A flush cabinet door turns on pins hidden behind its frame. This piece joins the door to the pin's middle knuckle. All sizes are from the pin's axis; "left" is toward the door.

- Door: its back is 4.6 in front of the pin and its edge 15 to the left.
- Frame: 2 mm plate, its edge 13 to the left, its back 4.6 and its face 6.6 in front.
- Middle knuckle: a steel tube 8 across and 16.6 long. Fixed knuckles of 4.6 radius start 8.5 above and below its middle.
- The door swings 120° and must stop there.
- Three hinges, 341 apart, carry a 4 kg door.
- Free space: 58 high, 20 behind the pin.
- Indoor. 36,000 a year.

The leaf has to carry the door round the frame's edge, so it is a gooseneck centred on the pin. The frame's front corner is √(13² + 6.6²) = 14.6 mm from the axis. The neck's inside radius is 15.2, which passes it by 0.6.

I press it from 2 mm steel, 51 mm high. A flat foot, 14 mm long before the first bend, is welded to the door's back. At the other end the neck turns through a tight crook and runs back as a tongue against the side of the 8 mm tube, where it is welded. The crook is placed so that it lands on the frame's edge at 120°, which makes the stop without another part.

Beside the pin the tongue is notched to 16.6 mm so that it clears both fixed knuckles. Two beads, 1.4 mm high, stiffen the curve. They reach 18.6 from the pin, inside the 20 allowed. One press stroke forms neck and beads together; the edges are trimmed and notched afterwards.

The part in build123d (millimetres):

```python
"""Door leaf. The gooseneck's leg is trimmed to a tongue between the knuckles."""

from math import acos, asin, atan2, cos, degrees, hypot, radians, sin
from build123d import *

CUT, SIDES = Mode.SUBTRACT, (-1, 1)
TRIM_T = 2
OPENING_W = 254
HINGE_X, HINGE_Y = 140, 6.6
HINGE_L = 51
NECK_R = 16.2
LEAF_FOOT = 35
HINGE_RIBS, RIB_D, RIB_H, RIB_SHIFT = (-11, 11), 9, 1.4, 5.5
HINGE_T = 2
BARREL_D, BARREL_L, TONGUE_TAIL, TONGUE_ROOT = 8, HINGE_L / 3 - 0.4, 1.4, 4
NECK_BEND = BARREL_D / 2
DOOR_SWING = 120


def plan(z):
    return Plane.XY.offset(z)


def turned(point, angle, centre=(0, 0)):
    """A point given from a centre, turned about it."""
    c, s = cos(radians(angle)), sin(radians(angle))
    return centre[0] + c * point[0] - s * point[1], centre[1] + s * point[0] + c * point[1]


def heading(start, end):
    return degrees(atan2(end[1] - start[1], end[0] - start[0]))


def included(a, b, opposite):
    """The angle between two sides of a triangle."""
    return degrees(acos((a**2 + b**2 - opposite**2) / (2 * a * b)))


def rect(plane, x0, x1, y0, y1, radius=0):
    with BuildSketch(plane) as sketch, Locations(((x0 + x1) / 2, (y0 + y1) / 2)):
        if radius:
            RectangleRounded(abs(x1 - x0), abs(y1 - y0), radius)
        else:
            Rectangle(abs(x1 - x0), abs(y1 - y0))
    return sketch.sketch


def centred(plane, width, height, radius=0):
    return rect(plane, -width / 2, width / 2, -height / 2, height / 2, radius)


def discs(plane, diameter, centres=((0, 0),)):
    with BuildSketch(plane) as sketch, Locations(*centres):
        Circle(diameter / 2)
    return sketch.sketch


def sector(plane, inner, outer, start, end):
    with BuildSketch(plane) as sketch:
        with BuildLine():
            for radius in (inner, outer):
                CenterArc((0, 0), radius, start, end - start)
            for angle in (start, end):
                Line(turned((inner, 0), angle), turned((outer, 0), angle))
        make_face()
    return sketch.sketch


TRIM_EDGE = (OPENING_W / 2 - HINGE_X, TRIM_T - HINGE_Y)  # from the hinge pin
CROOK_R = NECK_R - HINGE_T / 2 - NECK_BEND
CROOK = heading((0, 0), TRIM_EDGE) % 360 - DOOR_SWING + included(CROOK_R, hypot(*TRIM_EDGE), NECK_BEND)
CROOK_BEND = Plane(turned((CROOK_R, 0), CROOK), x_dir=turned((1, 0), CROOK - 90), z_dir=(0, 0, 1))


def neck_ribs(diameter):
    """Rings set off the hinge pin, so that the beads run out at both ends of the gooseneck."""
    with BuildPart() as ribs, Locations(*[(*turned((RIB_SHIFT, 0), 135), z) for z in HINGE_RIBS]):
        Torus(NECK_R + HINGE_T / 2 + RIB_H - RIB_SHIFT - RIB_D / 2, diameter / 2)
    return ribs.part


def gooseneck(trimming_stock=0):
    """Origin on the pin. It swings round the trim's edge, and its crook stops the open door there."""
    inside, outside, half = NECK_R - HINGE_T / 2, NECK_R + HINGE_T / 2, HINGE_L / 2 + trimming_stock
    foot = TRIM_EDGE[1] + HINGE_T
    heel = 180 - degrees(asin((foot + NECK_BEND) / (outside + NECK_BEND)))
    heel_centre = turned((outside + NECK_BEND, 0), heel)
    with BuildPart() as neck:
        extrude(discs(plan(0), 2 * outside), half, both=True)
        add(neck_ribs(RIB_D))
        extrude(sector(plan(0), inside, 2 * NECK_R, CROOK, heel), half, both=True, mode=Mode.INTERSECT)
        add(neck_ribs(RIB_D - 2 * HINGE_T), mode=CUT)
        extrude(sector(CROOK_BEND, NECK_BEND, NECK_BEND + HINGE_T, 0, 90), half, both=True)
        extrude(rect(CROOK_BEND, NECK_BEND, NECK_BEND + HINGE_T, -CROOK_R - TONGUE_TAIL - trimming_stock, 0), half, both=True)
        extrude(sector(Plane(heel_centre), NECK_BEND, NECK_BEND + HINGE_T, -90, heel - 180), half, both=True)
        extrude(rect(plan(0), -LEAF_FOOT - trimming_stock, heel_centre[0], TRIM_EDGE[1], foot), half, both=True)
    return neck.part


with BuildPart() as leaf:
    add(gooseneck())
    for s in SIDES:
        extrude(centred(plan(s * BARREL_L / 2), 2 * BARREL_D, 2 * TONGUE_ROOT), s * HINGE_L, mode=CUT)

result = leaf.part
```
